Tray of a slide-in drone battery, released by hand, one way in only.

Datum: bay floor, centre plane, front stop y = 0, tail positive.

- Bay: 33.6 mm wide, floor corners filled by 1.8 mm chamfers, ceiling z = 14.2. A 1 mm lid covers the tray.
- From z = 7.9 up, the mouth is 39.2 mm wide; catch faces look forward at y = 72.9. The body ends at y = 76.4, where its opening reaches z = 18.3.
- Cell: 30 x 52 x 10 mm, 1 mm foam below, 1.5 mm at each end.
- Charging board: 30.4 x 18 x 1 mm, top at z = 3.5, 1.7 mm holes at x = ±12.8, 15.4 mm behind its front edge. Its sockets face forward, x = -4.4 to 14, 4.5 mm high.
- The cell must not touch the board; its leads cross.
- A 30 N pinch must do no harm.
- 100,000 a year.

The tray needs springs that flex at every battery change, so it is moulded in ABS, latches included.

It is 33.4 mm wide, 77.4 mm long and 12.8 mm high, with 1 mm walls. Its lower edges are chamfered like the bay's corners; upside down, its square edges meet them and it won't enter. The tail wall rises to close the middle of the body's opening; above each latch a gap 3.9 mm wide and 5.4 mm high stays open.

A 1.2 mm bulkhead parts cell from board, with a notch for the leads. Two pegs locate the board, and a port in the nose frees its sockets. With its edge at x = 14 the port's foot would have no play on that side, so the edge stands at x = 14.2, which leaves 0.2 mm, as on the other side.

On each side a spring arm, 22 mm long, stands 1.3 mm off the case. It is 1.4 mm thick and grows to 1.85 mm at its root, where bending is greatest. Its 0.8 mm barb hooks behind the catch face with 0.3 mm of play.

The arms end in lipped grips 10.5 mm tall. A bow on the tail stops them after 2.8 mm at the tips, so a 30 N pinch goes into the bow. I estimate 31 MPa in the pinched arms and 0.2 mm of free way at the barbs. Pushed in without a pinch, the barbs are bent in by 0.55 mm only 9.2 mm from the arms' roots: about 37 MPa, close to ABS's yield at some 40 MPa. All three need testing, the last over many battery changes.

The model, in build123d:

```python
"""Battery case. z = 0 is its underside, and y = -22.4 its front, which meets the stop.

Constants in _Z, and REAR_SEAM, are heights in the drone, where the bay's floor is at 16.5.
"""

import math
from build123d import *

SIDES = (1, -1)
WALL = 1.2
HULL_WALL = 1.5
DRAFT = 1
PLAY = 0.2
BELLY_Z = 15  # underside of the drone's body, under the bay's floor
REAR_SEAM = 34.8
BOARD_T = 1
FLOOR_Z = BELLY_Z + HULL_WALL
PACK_W, PACK_Y, PACK_Z, PACK_WALL, PACK_TAIL_T = 33.4, (-22.4, 55), (FLOOR_Z + 0.1, 29.4), 1, 1.5
CELL_L = 52
CELL_Y = 26
CUSHION_T = 1.5
BULKHEAD_T = 1.2
BULKHEAD_NOTCH = (9, 7.4)
PACK_FILLET, PORT_LEAN = 0.5, 3.5  # of its inside corners; of the sides of its port
PACK_KEY = 1.8  # its lower edges are chamfered, so it enters one way up only
LATCH_Y = (40, 62)
LATCH_GAP = 1.3
LATCH_T = 1.4
LATCH_TAPER = 0.45
LATCH_H = 4.7
BARB_L, BARB_H, JAMB_Y, LATCH_PLAY, GRIP_Y, GRIP_TALL, GRIP_LIP = 3.4, 0.8, 50.5, 0.3, 55.4, 10.5, 1.3
GRIP_TRAVEL = (1.9, 2.8)  # at the tail and at its tip, until it lies on the bow between the two grips
CHARGER_Y = -12.1
CHARGER_Z = 19
CHARGER_PEG_X = 12.8
CHARGER_PEG_Y = 6.4
CHARGER_PEG_D = 1.6
PLUG_W = 8.8
PLUG_Z = CHARGER_Z + BOARD_T
USB_X = 9.8
USB_W = 8.4


def lean(height, draft=DRAFT):
    return abs(height) * math.tan(math.radians(draft))


def outline(corners, inset=0, z=0):
    """A closed wire through corners (x, y) or (x, y, radius), drawn in by inset."""
    points = [Vector(c[0], c[1], z) for c in corners]
    turn = math.copysign(1, sum(a.cross(b).Z for a, b in zip(points, points[1:] + points[:1])))
    ends = []
    for k, corner in enumerate(corners):
        a, b = (points[k] - points[k - 1]).normalized(), (points[(k + 1) % len(points)] - points[k]).normalized()
        na, nb = (Vector(-v.Y, v.X) * turn for v in (a, b))
        tip = points[k] + (na + nb) * (inset / (1 + na.dot(nb)))
        radius = max(corner[2] - inset * math.copysign(1, a.cross(b).Z * turn), 0.3) if len(corner) > 2 and corner[2] else 0
        reach = radius * math.tan(math.radians(a.get_angle(b)) / 2)
        ends.append((tip - a * reach, a, tip + b * reach))
    edges = []
    for (start, way, end), following in zip(ends, ends[1:] + ends[:1]):
        if (end - start).length > 1e-6:
            edges.append(Edge.make_tangent_arc(start, way, end))
        edges.append(Edge.make_line(end, following[0]))
    return Wire(edges)


def oblong(x0, x1, y0, y1, radius=0):
    return [(x0, y0, radius), (x1, y0, radius), (x1, y1, radius), (x0, y1, radius)]


def centred(width, length, radius=0, x=0, y=0):
    return oblong(x - width / 2, x + width / 2, y - length / 2, y + length / 2, radius)


def both_sides(half):
    return half + [(-c[0], *c[1:]) for c in reversed(half)]


def stack(corners, levels, on=Plane.XY):
    """A ruled loft of one outline through levels (height, inset)."""
    return Solid.make_loft([on * outline(corners, inset, z) for z, inset in levels], ruled=True)


def drafted(corners, z0, z1, inset=0, on=Plane.XY, draft=DRAFT):
    """An outline that has its size at z0 and narrows by the draft toward z1."""
    return stack(corners, [(z0, inset), (z1, inset + lean(z1 - z0, draft))], on)


def turned(profile, x=0, y=0, on=Plane.XY):
    """A solid of revolution from (diameter, z), closed along its axis."""
    points = [(0, 0, profile[0][1]), *((d / 2, 0, z) for d, z in profile), (0, 0, profile[-1][1])]
    return Solid.revolve(Face(Wire.make_polygon(points)), 360, Axis.Z).moved(on.location * Pos(x, y))


def pair(*shapes):
    """Features of the left side, and their mirror images."""
    return [*shapes, *(s.mirror(Plane.YZ) for s in shapes)]


FORWARD = Plane.XZ  # sketch in (x, z), heights toward the nose
SIDEWAYS = Plane.YZ  # sketch in (y, z), heights toward the left
PACK_H = PACK_Z[1] - PACK_Z[0]
PORT_X = (-PLUG_W / 2 - PLAY, USB_X + USB_W / 2 + PLAY)


def pack_room(z0, z1, wall=PACK_WALL):
    return drafted(oblong(-PACK_W / 2, PACK_W / 2, PACK_Y[0], PACK_Y[1] - PACK_TAIL_T + PACK_WALL), z0, z1, wall, draft=0.55)


def pack_port():
    """For the sockets; it widens toward the rim."""
    return drafted(oblong(*PORT_X, PACK_Y[0] - 1, PACK_Y[0] + 1.1), PLUG_Z - 0.1 - PACK_Z[0], PACK_H + 1, draft=-PORT_LEAN)


def pack_edges(inset=0):
    """What the chamfers take off the case's two lower edges."""
    x = PACK_W / 2 - lean(PACK_H, 0.55) - PACK_KEY - inset * math.sqrt(2)
    return pair(stack([(x - 1, -1), (x + 5, -1), (x + 5, 5)], [(-PACK_Y[0] + 1, 0), (-PACK_Y[1] - 1, 0)], FORWARD))


def pack_rooms(bulkhead):
    """The board's room and the cell's, with rounded corners."""
    with BuildPart() as rooms:
        add(pack_room(PACK_H + 1, PACK_WALL, PACK_WALL - lean(1, 0.55)))
        add([*pack_edges(PACK_WALL), drafted(oblong(-PACK_W, PACK_W, bulkhead - BULKHEAD_T, bulkhead), PACK_WALL / 2, PACK_H + 2, draft=0.55)], mode=Mode.SUBTRACT)
        fillet(rooms.edges().filter_by_position(Axis.Z, 0, PACK_H), PACK_FILLET)
    return rooms.part


def pack_latch():
    """The left latch: a spring arm beside the case with a barb that hooks behind the mouth's jamb, and a lipped grip behind the tail."""
    (root, end), wall = LATCH_Y, PACK_W / 2
    inner, outer, catch = wall + LATCH_GAP, wall + LATCH_GAP + LATCH_T, JAMB_Y - LATCH_PLAY
    lip = [(outer, end - 2), (outer + GRIP_LIP, end - 1.3), (outer + GRIP_LIP, end, 0.5), (inner, end, 0.5)]
    arm = [(wall - 0.5, root - 4.5), (outer, root - 1.2, 1), (outer, catch - BARB_L), (outer + BARB_H, catch - 1), (outer + BARB_H, catch), (outer, catch), *lip, (inner, GRIP_Y), (inner - LATCH_TAPER, root, 0.4), (wall - 0.5, root)]
    return drafted(arm, PACK_H, PACK_H - LATCH_H, draft=0.55) + drafted([(outer, GRIP_Y), *lip, (inner, GRIP_Y)], PACK_H, PACK_H - GRIP_TALL, draft=0.55)


def grip_stop():
    """A bow on the tail, which takes the pinch once the barbs are free."""
    root, tip = (PACK_W / 2 + LATCH_GAP - travel for travel in GRIP_TRAVEL)
    start, end = PACK_Y[1] - PACK_WALL, LATCH_Y[1]
    outside, inside = (both_sides([(root - wall, start), (tip - wall, end - wall, PACK_FILLET)]) for wall in (0, WALL))
    return drafted(outside + inside[::-1], PACK_H, PACK_H - GRIP_TALL, draft=0.55)


tail, pegs = REAR_SEAM - PLAY - PACK_Z[0], [(s * CHARGER_PEG_X, CHARGER_Y + CHARGER_PEG_Y) for s in SIDES]
face, (notch, sill) = CELL_Y - CELL_L / 2 - CUSHION_T + lean(PACK_H, 0.55) / 3, BULKHEAD_NOTCH
with BuildPart() as case:
    add(drafted(oblong(-PACK_W / 2, PACK_W / 2, *PACK_Y, 1.6), PACK_H, 0, draft=0.55))
    add([*pack_edges(), stack([(PACK_Y[0] - 1, -1), (PACK_Y[0] + 1.7, -1), (PACK_Y[0] - 1, 1.7)], [(-PACK_W, 0), (PACK_W, 0)], SIDEWAYS)], mode=Mode.SUBTRACT)
    # a bulkhead keeps the cell off the board; its leads lie in the notch
    add(pack_rooms(face), mode=Mode.SUBTRACT)
    add(drafted(centred(notch, 2 * BULKHEAD_T, y=face - BULKHEAD_T / 2), PACK_H, sill), mode=Mode.SUBTRACT)
    # the tail wall fills the body's opening between the latches
    add(drafted(oblong(1 - PACK_W / 2, PACK_W / 2 - 1, PACK_Y[1] - PACK_TAIL_T, PACK_Y[1], 0.5), PACK_H, tail))
    add([*pair(pack_latch()), grip_stop()])
    for x, y in pegs:
        seat = CHARGER_Z - PACK_Z[0]
        add(turned([(3.2, 0.5), (3.1, seat), (CHARGER_PEG_D, seat), (CHARGER_PEG_D - 0.05, seat + BOARD_T)], x, y))
    add(drafted(oblong(-6, 6, PACK_Y[0] + 0.6, PACK_Y[0] + 2.2), 0.6, CHARGER_Z - PACK_Z[0]))
    add(pack_port(), mode=Mode.SUBTRACT)

result = case.part
```
